Four posts stand inside a sheet-metal control box on a rail cart. Each clamps the box to the deck and holds up its lid.

- Below, the post stands on a 5 mm mounting plate with a 6.6 mm hole. An M6 screw comes up through deck, box floor and plate, and reaches 9 mm past the plate.
- Above, the lid's underside must stop 110.7 mm over the plate, because that sets the squeeze of the lid's seal. An M6 screw comes down through it and reaches 8 mm in.
- A 1.1 kg battery pack rides on the lid.
- The lid is opened often; the lower joint must stay tight meanwhile.
- Twelve a year.

One length matters here: 110.7 mm between the end faces, which sets the seal's squeeze. Turning gives it directly, with both faces square. The material is 6061-T6 bar, which holds an M6 thread well and doesn't rust in a damp box.

Each end has its own blind M6 thread, 16 mm deep. The screws use 8 to 9 mm of that, so neither can bottom before it clamps. The middle stays solid: the screws' tips are 93 mm apart, and a hole right through would only be more drilling. But the post is round, and undoing the lid's screw tries to turn it off the lower one. So the lower screw must go in with thread-locking compound, and the lid's screw without.

At 14 mm across, and with its edges chamfered by 0.5 mm, the post stands round the plate's 6.6 mm hole on a ring 3.2 mm wide. That is about 100 mm², far more than the battery pack needs. Both ends are alike, so it can't be fitted upside down.

The model, in OpenSCAD:

```openscad
// Cart pillar.

$fn = 96;

SHEET_T = 2;
GASKET_T = 4;
GASKET_SQUEEZE = 1.3;
MOUNT_T = 5;
PILLAR_D = 14;
CART_BOX = [280, 270, 115];
THREAD = [6, 1];  // diameter, pitch
THREAD_DEPTH = 16;
EDGE = 0.5;
eps = 0.01;

function lid_under(size) = size[2] + GASKET_T - GASKET_SQUEEZE;

function pillar_length(size) = lid_under(size) - SHEET_T - MOUNT_T;

// A blind hole that ends in the drill's point.
module drilled(d, depth) {
    r = d / 2;
    rotate_extrude()
        polygon([[0, -eps], [r, -eps], [r, depth], [0, depth + r / tan(59)]]);
}

// A blind thread, drilled three pitches deeper.
module tapped(thread, depth) {
    m = thread[0];
    pitch = thread[1];
    translate([0, 0, -eps])
        cylinder(d = m, h = depth + eps);
    drilled(m - pitch, depth + 3 * pitch);
}

// A shaft with chamfered ends.
module shaft(d, length, edge = EDGE) {
    r = d / 2;
    rotate_extrude()
        polygon([
            [0, 0], [r - edge, 0], [r, edge],
            [r, length - edge], [r - edge, length], [0, length]
        ]);
}

module pillar(size) {
    length = pillar_length(size);
    difference() {
        shaft(PILLAR_D, length);
        tapped(THREAD, THREAD_DEPTH);
        translate([0, 0, length])
            mirror([0, 0, 1])
                tapped(THREAD, THREAD_DEPTH);
    }
}

pillar(CART_BOX);
```
